Two brushes carry a sensing current of a few milliamps to the end of a spindle's shaft. The part that covers this end has to hold them and keep them insulated from the metal body. Datum: the body's flat rear face, counting backward.

- Body: four M3 threads on a 37 circle, at 45° to the vertical, 7 deep.
- Contact on the shaft: 8 across, from 6.5 to 15.5, turning at up to 60,000 rpm.
- Brush holders: brass, 9.08 across, pressed in from above and below at 12. They reach from radius 5 to radius 25.5.
- Each holder takes an M2.5 × 6 terminal screw from behind, at radius 14.
- Brushes must be changeable from outside.
- Occasional spray; 1,500 a year; no mould tooling.

Insulation and a firm grip on two pressed holders both point to a solid plastic. Acetal turns and drills cleanly from rod, and without a mould that suits 1,500 a year.

The cap is 48 across and 20 long. A 14 mm bore, 17.5 deep, clears the contact by 3 mm all round and 2 mm behind, and leaves a closed floor of 2.5 mm.

Holders press into 9 mm radial holes, 0.08 tight, with thick material round them. The M3 heads sink 6.5 mm into 7.5 mm counterbores, which stay 4.9 mm from the holders' holes, so live brass and earthed screws are well apart. Under the heads 13.5 mm of plastic takes the clamping.

Two 2.9 mm holes from the rear let the terminal screws through to the holders. The rear edge is rounded by 1.5 mm.

CAD program (FreeCAD, mm):

```python
"""Rear cap. Its own rear face lies on z = 0, the body's rear face on z = 20; z points forward, y up.

BRUSH_Z and CAP_Z count from a plane inside the body, 102.5 ahead of the body's rear face.
"""

import math
import FreeCAD as App
import Part
from FreeCAD import Vector

CLEARANCE = {2.5: 2.9, 3: 3.4}
MOTOR_L = 85
END_T = 17.5
CAP_D, CAP_L, CAP_R = 48, 20, 1.5
CAP_BORE, CAP_DEPTH = 14, 17.5
CAP_CIRCLE = 37
CAP_SINK_D = 7.5
CAP_SINK = 6.5
BRUSH_Z = -114.5
HOLDER_D = 9
TERMINAL_R = 14
CAP_Z = -MOTOR_L - END_T - CAP_L


def polar(r, angle, z=0):
    return Vector(r * math.cos(math.radians(angle)), r * math.sin(math.radians(angle)), z)


CAP_ANGLES = (45, 135, 225, 315)
BRUSH_ANGLES = (90, 270)

cap = Part.makeCylinder(CAP_D / 2, CAP_L)
cap = cap.makeFillet(CAP_R, [e for e in cap.Edges if abs(e.CenterOfMass.z) < 0.01])

cuts = [Part.makeCylinder(CAP_BORE / 2, CAP_DEPTH, Vector(0, 0, CAP_L - CAP_DEPTH))]
for a in CAP_ANGLES:
    cuts.append(Part.makeCylinder(CLEARANCE[3] / 2, CAP_L, polar(CAP_CIRCLE / 2, a)))
    cuts.append(Part.makeCylinder(CAP_SINK_D / 2, CAP_SINK, polar(CAP_CIRCLE / 2, a)))
for a in BRUSH_ANGLES:
    cuts.append(Part.makeCylinder(CLEARANCE[2.5] / 2, BRUSH_Z - CAP_Z, polar(TERMINAL_R, a)))
    # from the axis out past the round face
    cuts.append(Part.makeCylinder(HOLDER_D / 2, CAP_D, Vector(0, 0, BRUSH_Z - CAP_Z), polar(1, a)))

for tool in cuts:
    cap = cap.cut(tool)

result = cap
Part.show(result)
```
